A vise base has to line up with a machine table's T-slot by itself when it is set down. Two identical keys under the base do this; design that key. With two per base we need 3,000 a year.

Measure from the centre of an M6 tapped hole, 19 mm deep, in the floor of the keyway. The keyway is 18 mm wide and 5 mm deep. Its straight flanks run 15 mm from the hole toward the middle of the base, where it ends round, and 19 mm the other way, where a stud slot begins. Below it lies the table's slot, 18 mm wide to DIN 650 and more than 10 mm deep.

The two keys sit 286 mm apart. If the table studs slip, a 5 kN side force and 500 N·m of twist can put 4.25 kN sideways on one key. The base is lifted on and off often, among chips and coolant, and users remove the keys for some tables.

One block fits both slots, since both are 18 mm wide: 25 mm long, 17.98 mm wide and 10 mm high, half in the keyway and half in the table. Its 12.5 mm each side of the hole stays on the straight flanks.

The 4.25 kN bears on about 25 × 4.5 mm of flank, which is 38 MPa. Strength is easy, so wear from repeated fitting decides the material: C45, milled from flat bar, hardened and ground on the two flanks that locate.

A 6.6 mm hole with an 11 mm counterbore, 6.5 mm deep, takes an M6 cap screw and sinks its 6 mm head 0.5 mm below the face. An M6 × 16 then reaches 12.5 mm into the tapped hole. The counterbore leaves 3.5 mm of steel at each flank. Chamfers of 0.5 mm round both the top and bottom faces lead the key into either slot.

The part in CadQuery (millimetres):

```python
"""Table key. The face that lies on the keyway's floor is at z = 0."""

import cadquery as cq

keyway_w = 18
key_l = 25
key_h = 10
key_play = 0.02
key_chamfer = 0.5
key_hole_d = 6.6
key_cbore_d = 11
key_cbore_h = 6.5

result = (
    cq.Workplane("XY")
    .box(key_l, keyway_w - key_play, key_h, centered=(True, True, False))
    .faces("<Z or >Z")
    .edges()
    .chamfer(key_chamfer)
    .faces(">Z")
    .workplane(origin=(0, 0, key_h))
    .cboreHole(key_hole_d, key_cbore_d, key_cbore_h)
)
```
